Background: a small servo motor drives a robot's wrist joint by a toothed belt. This is the pulley on the motor. z runs out from the motor's mounting face.

- Shaft: 14 mm across, ending at z = 30, with a 5 mm wide key from z = 12 to 28.5.
- Belt: HTD 5M, 9 mm wide, running from z = 19 to 28.
- The driven pulley has 36 teeth and must turn 1.8 times slower. It guides the belt on the motor's side only.
- Peak torque is 1.9 N m, and speed up to 6,000 rpm, with frequent reversing.
- The motor's plate reaches to z = 6. A closed cover begins at z = 45.
- The pulley must not creep along the shaft.
- 200 a year.

36 teeth / 1.8 gives 20 teeth, with a pitch radius of 15.9 mm. The belt then pulls with 1.9 N m / 0.0159 m = 120 N, which aluminium 6061 bears well, and its low inertia suits a drive that keeps reversing. The blank is turned, then the grooves are milled.

The driven pulley guides the belt on the motor's side, so this one has a single flange on the far side, 35.7 mm across. Between them the belt can't wander, yet it can still be slipped on.

There is no separate hub. The M4 set screw sits in a groove, a quarter turn from the key. A 6 mm screw ends 13.0 mm from the axis, just under the groove's bottom at 13.1 mm, so the belt runs over it. Above the keyway 4 mm of metal is left. The whole pulley is 14.5 mm long.

The model, in build123d:

```python
"""Motor pulley."""

import math
from functools import cache
from typing import NamedTuple
from build123d import *

FLANGE = 105
PITCH = {3: 0.5, 4: 0.7, 5: 0.8, 6: 1, 8: 1.25, 10: 1.5, 12: 1.75, 16: 2, 20: 2.5}
TAP_DRILL = {3: 2.5, 4: 3.3, 5: 4.2, 6: 5, 8: 6.8, 10: 8.5, 12: 10.2, 16: 14, 20: 17.5}
FIT = 0.04  # play of a pilot in its seat, off the shaft
WIDE_FIT = 0.2  # the same, for a milled spigot
PRESS = 0.05  # of a turned tube in a bored seat
X = Vector(1, 0, 0)
Z = Vector(0, 0, 1)


def polar(radius, angle):
    return radius * math.cos(math.radians(angle)), radius * math.sin(math.radians(angle))


def circle_of(count, diameter, start=0):
    return tuple(polar(diameter / 2, start + k * 360 / count) for k in range(count))


def outline(points):
    """A flat face through (u, v) corners; a third number rounds that corner."""
    with BuildSketch() as sketch:
        Polygon(*(p[:2] for p in points), align=None)
        for u, v, radius in (p for p in points if len(p) == 3):
            fillet(sketch.vertices().sort_by_distance((u, v, 0))[0], radius)
    return sketch.face()


def turned(profile, plane=Plane.XY):
    """The solid that a (radius, height) profile sweeps about the plane's normal."""
    with BuildPart() as part:
        revolve(Plane.XZ * outline(profile), Axis.Z)
    return plane * part.solid()


def prism(points, z0, z1, plane=Plane.XY, taper=0):
    """An outline drawn from z0 to z1 along the plane's normal."""
    with BuildPart() as part:
        extrude(plane.offset(z0) * outline(points), abs(z1 - z0), dir=plane.z_dir * math.copysign(1, z1 - z0), taper=taper)
    return part.solid()


def oblong(u0, u1, v0, v1, radius=0):
    return [(u, v, radius) if radius else (u, v) for u, v in ((u0, v0), (u1, v0), (u1, v1), (u0, v1))]


def block(x0, x1, y0, y1, z0, z1, radius=0):
    return prism(oblong(x0, x1, y0, y1, radius), z0, z1)


class Holes(NamedTuple):
    """Holes that go in from a face. kind: drill, ream or tap (d is the thread, depth its length); seat: a spot face or counterbore above the face, across and high; deep: how far from the face the drill goes for a thread."""
    face: Plane
    at: list
    d: float
    depth: float
    kind: str = "drill"
    through: bool = True
    seat: tuple = ()
    deep: float = 0
    point: float = 140

    @property
    def drill(self):
        return TAP_DRILL[self.d] if self.kind == "tap" else self.d

    @property
    def drilled(self):
        return self.deep or self.depth + (0 if self.through else 3 * PITCH[self.d] if self.kind == "tap" else 1 if self.kind == "ream" else 0)

    def solids(self):
        r, core = self.d / 2, self.drill / 2
        top = [(0, self.seat[1]), (self.seat[0] / 2, self.seat[1]), (self.seat[0] / 2, 0)] if self.seat else [(0, 0)]
        run_out = [(core, -self.depth), (core, -self.drilled)] if self.kind == "tap" else [(r, -self.drilled)] * (self.kind == "ream")
        end = [(0, -self.depth)] if self.through else [*run_out, (0, -self.drilled - core / math.tan(math.radians(self.point / 2)))]
        hole = turned([*top, (r, 0), (r, -self.depth), *end])
        return [self.face.location * Pos(u, v) * hole for u, v in self.at]

    def threads(self):
        ends = [[list(self.face.from_local_coords((u, v, z))) for z in (0, -self.depth)] for u, v in self.at]
        return [{"male": False, "d": self.d, "pitch": PITCH[self.d], "from": a, "to": b} for a, b in ends]


def tapped(face, at, size, depth, through=False):
    return Holes(face, at, size, depth, "tap", through)


def machine(features):
    """Cuts the features from the part that is being built."""
    for feature in features:
        add(feature.solids(), mode=Mode.SUBTRACT)


class Servo(NamedTuple):
    """An AC servo with brake and absolute encoder. Its face is at z = 0, its shaft points to +z and its sockets to +x."""
    name: str
    size: float
    length: float
    flange: float
    pilot: float
    pilot_high: float
    screw: int
    screw_circle: float
    shaft: float
    shaft_long: float
    key: float
    torque: tuple  # rated and peak, N m
    grams: float

    @property
    def screws(self):
        return circle_of(4, self.screw_circle, 45)


WRIST_MOTOR = Servo("AC servo motor 200 V 200 W 1.6 A, to 6000 rpm, with 24 V brake and absolute encoder", 60, 110, 6, 50, 3, 5, 70, 14, 30, 5, (0.637, 1.91), 1400)


class Wave(NamedTuple):
    """A strain wave gear with its crossed roller bearing. The case's rear face is at z = 0, the output toward +z."""
    name: str
    ratio: float
    case: float
    case_long: float
    output: float
    length: float
    shaft: float
    shaft_back: float
    hollow: float
    case_screws: tuple  # size, places
    output_screws: tuple
    grams: float


ROLL_GEAR = Wave("hollow strain wave reducer size 32, 50:1, with crossed roller bearing and an output for 8 M6 on 78", 50, 142, 26, 110, 48, 45, 33, 36, (5, circle_of(12, 132)[1:]), (6, circle_of(8, 78)), 4500)
BEND_GEAR = Wave("strain wave reducer SHG-20-50-2UH, hollow", 50, 90, 17, 70, 32, 30, 21, 21, (3, circle_of(12, 84, 15)),
                 (3, tuple(p for p in circle_of(16, 62, 11.25) if abs(p[1]) < 20)), 1380)  # only the output's screws that lie within 20 of its x axis
TWIST_GEAR = Wave("strain wave reducer size 20, 50:1, with crossed roller bearing and an output for 8 M4 on 60", 50, 93, 31, 70, 36, 22, -1, 8, (5, circle_of(8, 82, 22.5)), (4, circle_of(8, 60, 22.5)), 980)
SWIVEL_PIN = 25
SWIVEL_PIN_LONG = 70
SWIVEL_MODULE, SWIVEL_PINION_TEETH, CENTRE_GEAR_TEETH = 2, 32, 128
CLAMP_HALF = 42
NOSE_PILOT = 184
STOP_SPIGOT = 36
BELT_PITCH = 5
MOTOR_PULLEY_TEETH = 20
BEND_PULLEY_TEETH = 36
TWIST_X = 57  # the rear face of its reducer
BEND_GUARD_SEAT = 17
KEY_PLAY = 0.3


def key_of(motor, z0, z1, play=0.0):
    return block(motor.shaft / 2 - 0.6 * motor.key, motor.shaft / 2 + 0.35 * motor.key + play, -motor.key / 2 + FIT * (not play), motor.key / 2 - FIT * (not play), z0, z1)


def wave_recess(w):
    return {ROLL_GEAR.name: 60, BEND_GEAR.name: 34, TWIST_GEAR.name: 28}[w.name]


def hub_profile(bore, z0, z1, *outside):
    """A wheel's blank: the bore with a lead-in at both ends, then the outside from z0 to z1."""
    r = bore / 2
    return [(r + 0.5, z1), (r, z1 - 0.5), (r, z0 + 0.5), (r + 0.5, z0), *outside]


def set_screw_hole(radius, z, size, bore, angle=0):
    way = Vector(*polar(1, angle), 0)
    return tapped(Plane(way * radius + Z * z, x_dir=Z, z_dir=way), [(0, 0)], size, radius - bore / 2 + 0.6, True)


def tip_radius(module, teeth):
    return module * (teeth + 2) / 2


r = tip_radius(SWIVEL_MODULE, SWIVEL_PINION_TEETH)
r = tip_radius(SWIVEL_MODULE, CENTRE_GEAR_TEETH)
ROLL_MODULE, ROLL_PINION_TEETH, ROLL_GEAR_TEETH = 1, 40, 72
r = tip_radius(ROLL_MODULE, ROLL_PINION_TEETH)
r = tip_radius(ROLL_MODULE, ROLL_GEAR_TEETH)
GROOVE_R, GROOVE_DEEP, GROOVE_FLARE, GROOVE_TIP = 1.6, 2.2, 6, 0.5  # for HTD 5M belts: a round bottom, flanks that open, and round tips


def pulley_radius(teeth):
    return teeth * BELT_PITCH / 2 / math.pi - 0.57


def groove_side(teeth, inset=0):
    """The +y side of the groove on +x, or a line inset from it: the centres of tip and bottom, then the tip's end on the rim and the flank's two ends."""
    r, flank = pulley_radius(teeth), Vector(*polar(1, GROOVE_FLARE))
    bottom, out = X * (r - GROOVE_DEEP + GROOVE_R), Z.cross(flank)
    start = bottom + out * (GROOVE_R + GROOVE_TIP)
    tip = start + flank * (math.sqrt(start.dot(flank) ** 2 + (r - GROOVE_TIP) ** 2 - start.length ** 2) - start.dot(flank))
    return tip, bottom, tip.normalized() * (r + inset), tip - out * (GROOVE_TIP + inset), bottom + out * (GROOVE_R - inset)


def groove_face(teeth):
    _, bottom, rim, top, foot = groove_side(teeth)
    with BuildSketch() as sketch:
        with BuildLine():
            Polyline(X * (rim.X + 2), rim + X * 2, rim)
            RadiusArc(rim, top, GROOVE_TIP)
            Line(top, foot)
            RadiusArc(foot, bottom - X * GROOVE_R, -GROOVE_R)
            mirror(about=Plane.XZ)
        make_face()
    return sketch.face()


def cut_pulley(profile, teeth, z0, z1, holes, keyed=None):
    """Its grooves run from z0 to z1."""
    with BuildPart() as part:
        add(turned(profile))
        groove = Solid.extrude(Pos(0, 0, z0) * groove_face(teeth), Z * (z1 - z0))
        add([Rot(0, 0, k * 360 / teeth) * groove for k in range(teeth)], mode=Mode.SUBTRACT)
        if keyed:
            add(key_of(keyed, -100, 100, KEY_PLAY), mode=Mode.SUBTRACT)
        machine(holes.values())
    return part.part


r = pulley_radius(MOTOR_PULLEY_TEETH)
MOTOR_PULLEY = hub_profile(WRIST_MOTOR.shaft, 18, 32.5, (r, 18), (r, 28.5), (r + 2.5, 28.5), (r + 2.5, 32.5))
MOTOR_PULLEY_Z, MOTOR_PULLEY_HOLES = (18, 28.5), {"set screw": set_screw_hole(r, 23, 4, WRIST_MOTOR.shaft, 90)}
r = pulley_radius(BEND_PULLEY_TEETH)


@cache
def make_motor_pulley():
    return cut_pulley(MOTOR_PULLEY, MOTOR_PULLEY_TEETH, *MOTOR_PULLEY_Z, MOTOR_PULLEY_HOLES, WRIST_MOTOR)


STOP_PIN_D = 44
STOP_PIN_LONG = 42
r, s, z = STOP_PIN_D / 2, (STOP_SPIGOT - FIT) / 2, STOP_PIN_LONG
SWIVEL_PIN_PRESS = 0.06
r, z = (SWIVEL_PIN + SWIVEL_PIN_PRESS) / 2, SWIVEL_PIN_LONG
SLIDER = 40
SLIDER_FOOT = 56
r, s = SLIDER / 2, SLIDER_FOOT / 2
NOSE_LONG = 140
NOSE_SPIGOT = 8
ROLL_SEAT_Z = 36
ROLL_PLATE_THICK = 10
NOSE_BEARING = (110, 150, 20)  # 6922
r, s = (NOSE_PILOT - WIDE_FIT) / 2, NOSE_BEARING[1] / 2
ROLL_GUARD_SEAT, ROLL_SEAL = 33, (32, 45, 7)
ROLL_SHAFT_Z = ROLL_SEAT_Z + ROLL_GEAR.length
ROLL_WEB = 12
r, s, z = NOSE_BEARING[0] / 2, (wave_recess(ROLL_GEAR) - FIT) / 2, NOSE_LONG - ROLL_SHAFT_Z
r, s, h, z = ROLL_SEAL[0] / 2, (ROLL_GUARD_SEAT + PRESS) / 2, 12.5, ROLL_PLATE_THICK + NOSE_SPIGOT + ROLL_SHAFT_Z + ROLL_WEB + 5
r, s, h, z = BEND_GEAR.hollow / 2 - 1, (BEND_GUARD_SEAT + PRESS) / 2, 7, BEND_GEAR.length
FLANGE_THICK, FLANGE_SPIGOT, FLANGE_BORE = FLANGE - TWIST_X - TWIST_GEAR.length, 50, 25  # the face is ISO 9409-1-40-4-M6
r, s, z = (FLANGE_SPIGOT - FIT) / 2, (wave_recess(TWIST_GEAR) - FIT) / 2, FLANGE_THICK
DRESS_SLEEVE = 28
r, z, s = DRESS_SLEEVE + 1, DRESS_SLEEVE + 1, CLAMP_HALF + 9
MOUNT_SEAT = 56
r, s = (FLANGE_BORE - FIT) / 2, MOUNT_SEAT / 2

result = make_motor_pulley()
```
